On the nose of a robotic mower, this cover closes a 56 x 44 mm opening through which the camera's plug is reached, and it has to come off by hand without tools. It lies in a recess 1.2 mm deep and 83 mm long, 36 mm wide at both ends and 60 mm at its widest; at each end a slot about 15 mm wide leads down to a ledge, 9 mm below the nose's surface in front and 11.6 mm at the rear, where a finger pocket opens beside it. The camera is sealed by itself, so the cover need only turn away sun, dirt and a hose's jet; 60,000 a year.

The two ledges call for snap hooks, and hooks that are bent at every opening call for a tough plastic: polycarbonate, injection moulded in one piece with the plate. The plate is 1.5 mm thick and stands 0.3 mm proud of the nose.

Each hook is 14 mm wide, about 1.5 mm thick, and has a barb of 0.8 mm. Passing the slot's edge bends it by some 0.7 mm. The rear hook, 10.4 mm long, is strained by 1.5 × 1.6 × 0.7 / 10.4² = 1.6%. The front one is only 7.9 mm long and would see 2.7%. Polycarbonate takes about 4% once, but only some 2.4% again and again. So the front hook goes in first, with the cover's rear held 10 mm high: its barb then swings back by 7.9 × 10 / 83 = 0.95 mm and passes the edge unbent. On the way down, the tilt adds some 0.3 mm to the rear hook's bend, which makes 1.5 × 1.6 × 1.0 / 10.4² = 2.2%, still within the limit. The cover comes off the same way, rear end first.

The barbs point outward, forward in front and rearward at the back. A fingertip in the pocket therefore pushes the rear hook off its ledge, and the cover lifts. The tips slope at 27°, so the cover goes on with a light press.

The part in CadQuery (millimetres):

```python
"""Nose cover. Snaps into the nose. A finger in the pocket presses the rear hook free.
X runs rearward, with its origin 122 mm behind the cover; Z is 0 at the nose's surface."""

import math
import cadquery as cq

THIN = 2.5
DRAFT = 1
NOSE_COVER = [(-205, 18), (-196, 27), (-160, 29.5), (-132, 29.5), (-122, 18)]  # one side
NOSE_RAMP = [(-122, -9), (-84, 0)]
NOSE_COVER_T = 1.2
COVER_HOOK_W, COVER_HOOK_T, COVER_BARB, COVER_CATCH_Z = 14, 1.4, 0.8, -9

COVER_ENDS = (NOSE_COVER[0][0], NOSE_COVER[4][0])  # where its hooks hang


def corners(x0, x1):
    """Selects the outline's corners between x0 and x1."""
    return cq.selectors.BoxSelector((x0, -50, -1), (x1, 50, 1))


def cover_hook(x, way, catch):
    """Hangs from the cover's edge at x; its barb points that way along X, with a lead-in of 27 degrees."""
    profile = [
        (-COVER_HOOK_T - 0.2, -NOSE_COVER_T),
        (0, -NOSE_COVER_T),
        (0.1, catch),
        (COVER_BARB, catch),
        (COVER_BARB - 0.02, catch - 0.5),
        (-0.6, catch - 3.2),
        (0.2 - COVER_HOOK_T, catch - 3.2),
    ]
    # Seen from the end, the hook narrows downward
    top, bottom = -NOSE_COVER_T, catch - 4
    half_top = COVER_HOOK_W / 2
    half_bottom = half_top - (top - bottom) * math.tan(math.radians(DRAFT))
    front = (
        cq.Workplane("YZ", origin=(x, 0, 0))
        .polyline([(-half_bottom, bottom), (half_bottom, bottom), (half_top, top), (-half_top, top)])
        .close()
        .extrude(5, both=True)
    )
    return (
        cq.Workplane("XZ")
        .polyline([(x + way * out, z) for out, z in profile])
        .close()
        .extrude(COVER_HOOK_W, both=True)
        .intersect(front)
    )


points = [(x, -y) for x, y in NOSE_COVER] + NOSE_COVER[::-1]
outline = (
    cq.Sketch()
    .polygon([*points, points[0]])
    .vertices(corners(-210, -190))
    .fillet(4)
    .reset()
    .vertices(corners(-165, -155))
    .fillet(60)
    .reset()
    .vertices(corners(-135, -120))
    .fillet(6)
    .reset()
)

cover = (
    cq.Workplane("XY", origin=(0, 0, -NOSE_COVER_T))
    .placeSketch(outline)
    .extrude(NOSE_COVER_T + 0.3, taper=DRAFT)
    .union(cover_hook(COVER_ENDS[0], -1, COVER_CATCH_Z - 0.05))
    .union(cover_hook(COVER_ENDS[1], 1, NOSE_RAMP[0][1] - THIN - 0.1))
)

result = cover
```
